The hood over a mower's belts and generator is open at its right end, near the machine's centre. Screen it, so that nobody touches the generator by accident from the engine side; below z 50 it may stay open. The panel is fixed to the hood and comes off with it.

y runs forward and z up from the deck's rear edge. The hood's outer line rises from (192, 195) to a shoulder at (242, 355) with an 80 mm radius, then falls toward (796, 169). Its sheet ends 1.5 mm left of the machine's centre. The generator ends 24 mm left of the centre.

Behind stands a bulkhead with its front face at y 186. It has two M6 nuts, 17 mm right of the centre, at z 65 and 135. The fuel tank's rear face is at y 383. Only the right side is open to a screwdriver. 300 a year, outdoors, with engine vibration.

The panel needs a shape that matches the hood and a way to reach its screws. It is a flat sheet of DC01, 1.52 mm thick, standing on the machine's centre line. Its upper edge follows the hood's outer line, so the hood's end butts against its left face and the two are welded there. In front it stops at y 378, 5 mm short of the tank.

At the rear a tab is folded out to the right, 32 mm wide, and lies on the bulkhead. Folded the other way, its screws would be shut in under the hood. It runs from z 45 to 155 and has two 6.6 mm holes. They give the M6 screws only 0.3 mm of play each way, and a welded hood of this size can stray by about 1 mm, so a jig must hold hood and tab by their screw holes while they are welded.

The panel's lower edge is at z 45. With 22 mm to the generator it needs no stiffening bead. One laser cut and one fold make it, and it is painted with the hood.

CAD program (build123d, mm):

```python
"""Right hood cheek."""

from build123d import *

THIN = 1.52
SHEET = 3.04
PLATE = 4.76
BEND_R = {THIN: 2, SHEET: 4, PLATE: 6}  # inner radii
THIN_R = BEND_R[THIN] + THIN
CLEAR = {3: 3.4, 4: 4.5, 5: 5.5, 6: 6.6, 8: 9, 10: 11, 12: 13.5}  # ISO 273 clearance holes
CONSOLE_H = 195
HOOD_REAR, HOOD_FRONT, HOOD_APEX, HOOD_NOSE, HOOD_R = 192, 831, (242, 355), (796, 169), 80
HOOD_NOTCH_Y = 378
CHEEK_SCREWS = [(17, 65), (17, 135)]
BULKHEAD_Y = 183


def outline(corners):
    """A face through corners; a third number rounds that corner."""
    with BuildSketch() as sketch:
        Polygon(*[corner[:2] for corner in corners], align=None)
        for u, v, radius in (corner for corner in corners if len(corner) == 3):
            fillet(sketch.vertices().sort_by_distance((u, v, 0))[0], radius)
    return sketch.sketch


def folded(corners, t):
    """The section of a folded sheet whose metal lies to the right of the corners; a third number is an inner radius."""
    points = [Vector(*corner[:2]) for corner in corners]
    ways = [(b - a).normalized() for a, b in zip(points, points[1:])]
    rights = [Vector(way.Y, -way.X) for way in ways]
    near, far = [], []
    for k, (corner, p) in enumerate(zip(corners, points)):
        a, b = rights[max(k - 1, 0)], rights[min(k, len(rights) - 1)]
        q, radii = p + (a + b) * (t / (1 + a.dot(b))), [(), ()]
        if 0 < k < len(points) - 1:
            r = corner[2] if len(corner) == 3 else BEND_R[t]
            radii = [(r + t,), (r,)] if a.cross(b).Z < 0 else [(r,), (r + t,)]
        near.append((p.X, p.Y, *radii[0]))
        far.append((q.X, q.Y, *radii[1]))
    return outline(near + far[::-1])


def rod(diameter, a, b, mode=Mode.ADD):
    """A cylinder from point a to point b."""
    a, b = Vector(a), Vector(b)
    with Locations(Plane((a + b) / 2, z_dir=b - a).location):
        Cylinder(diameter / 2, (b - a).length, mode=mode)


def bore(diameter, a, b):
    rod(diameter, a, b, Mode.SUBTRACT)


def trim(sketch, plane=Plane.YZ):
    """Keeps what lies inside the sketch, seen square to the plane."""
    extrude(plane * sketch, amount=2000, both=True, mode=Mode.INTERSECT)


HOOD_PROFILE = [(HOOD_REAR, CONSOLE_H), (*HOOD_APEX, HOOD_R), (*HOOD_NOSE, THIN_R), (HOOD_FRONT, 0), (HOOD_FRONT, -1), (HOOD_REAR, -1)]

face = BULKHEAD_Y + SHEET
with BuildPart() as panel:
    extrude(Plane.XY.offset(45) * folded([(32, face), (-THIN, face), (-THIN, HOOD_NOTCH_Y)], THIN), amount=320)
    trim(outline([*HOOD_PROFILE[:4], (face - 1, 0), (face - 1, 155), (HOOD_REAR, 155)]))
    for x, z in CHEEK_SCREWS:
        bore(CLEAR[6], (x, face - 1, z), (x, face + 5, z))

result = panel.part
```
